A balance checks itself by lowering a 500 g weight onto its weighing hanger. I need the seat that receives the weight, 4,000 a year.

Datum: the hanger's rear face is y = 0, with y pointing away from it. z = 0 is the line of two M3 threads in that face, at x = ±8.

- Weight: polished steel, lying along x. Its body is a cylinder 25 mm across and 61 mm long, centred on x = 0. Beyond each end an 8 mm neck, by which a fork lifts it, carries a lobe 25 mm across, from x = ±49 to ±80. Its axis is at y = 16. It must come to rest at z = 14.3, in the same place every time, and it is parked 2.2 mm higher.
- Access: an 8 mm hole in the hanger's face at x = 0, z = 12 must stay open for a screwdriver.
- Room: screw heads below reach z = −14, and the lifting fork's floor begins at y = 33, and its sides lie beyond x = ±32.

The seat hangs on the cell all the time, so keep it light. Nothing but the weight may touch it.

A cylinder finds the same place every time in a V, and two V-notches some way apart also keep it level. So the seat is a U of 1.5 mm stainless 304: its web lies on the hanger and its two arms reach out under the weight, each with a right-angled notch.

The U is 40 mm wide, so the arms support the weight about 19 mm either side of its middle. They end at y = 31, 2 mm short of the fork's floor. The notches touch the weight 45 degrees either side of its lowest line, 1.5 mm below the arms' upper edge. When it is parked 2.2 mm higher, 1.6 mm of air opens at each face.

The upper edge is at z = 7, just below the access hole, and the lower edge at z = −12 clears the screw heads by 2 mm. Two 3.4 mm holes take the screws. The blank is laser-cut, notches included, and formed over a mandrel, as the arms are long for their spacing.

The model, in CadQuery:

```python
"""Weight seat. Here the hanger's rear face is at y = 16, and the line of its two threads at z = 36."""

from math import sqrt
import cadquery as cq

HANGER_BACK = 16
WEIGHT_Y = 32
WEIGHT_Z = 52.5
WEIGHT_D = 25
WEIGHT_DROP = 2.2
SHEET = 1.5
SEAT_W, SEAT_LOW, SEAT_TOP, SEAT_END, SEAT_SCREW_X, SEAT_SCREW_Z = 40, 24, 43, 47, 8, 36
SIDES = (-1, 1)


def channel(width, height, t, length, radius=None):
    """A length of sheet bent to a U, standing on the origin."""
    radius = radius or t
    outer = (
        cq.Workplane("XY")
        .box(width, height, length, centered=(True, False, False))
        .edges("|Z").edges("<Y").fillet(radius + t)
    )
    inner = (
        cq.Workplane("XY", origin=(0, t, 0))
        .box(width - 2 * t, height - t, length, centered=(True, False, False))
        .edges("|Z").edges("<Y").fillet(radius)
    )
    return outer.cut(inner)


def vee(z, d):
    """A right-angled notch, in y and z, in which a round of diameter d lies at height z."""
    return (
        cq.Workplane("YZ", origin=(0, WEIGHT_Y, z - d / sqrt(2)))
        .polyline([(0, 0), (15, 15), (-15, 15)])
        .close()
    )


screw_holes = (
    cq.Workplane("XZ", origin=(0, HANGER_BACK, SEAT_SCREW_Z))
    .pushPoints([(s * SEAT_SCREW_X, 0) for s in SIDES])
    .circle(1.7)
    .extrude(2 * SHEET, both=True)
)

seat = (
    channel(SEAT_W, SEAT_END - HANGER_BACK, SHEET, SEAT_TOP - SEAT_LOW)
    .translate((0, HANGER_BACK, SEAT_LOW))
    .cut(vee(WEIGHT_Z - WEIGHT_DROP, WEIGHT_D).extrude(SEAT_W, both=True))
    .cut(screw_holes)
)

result = seat
```
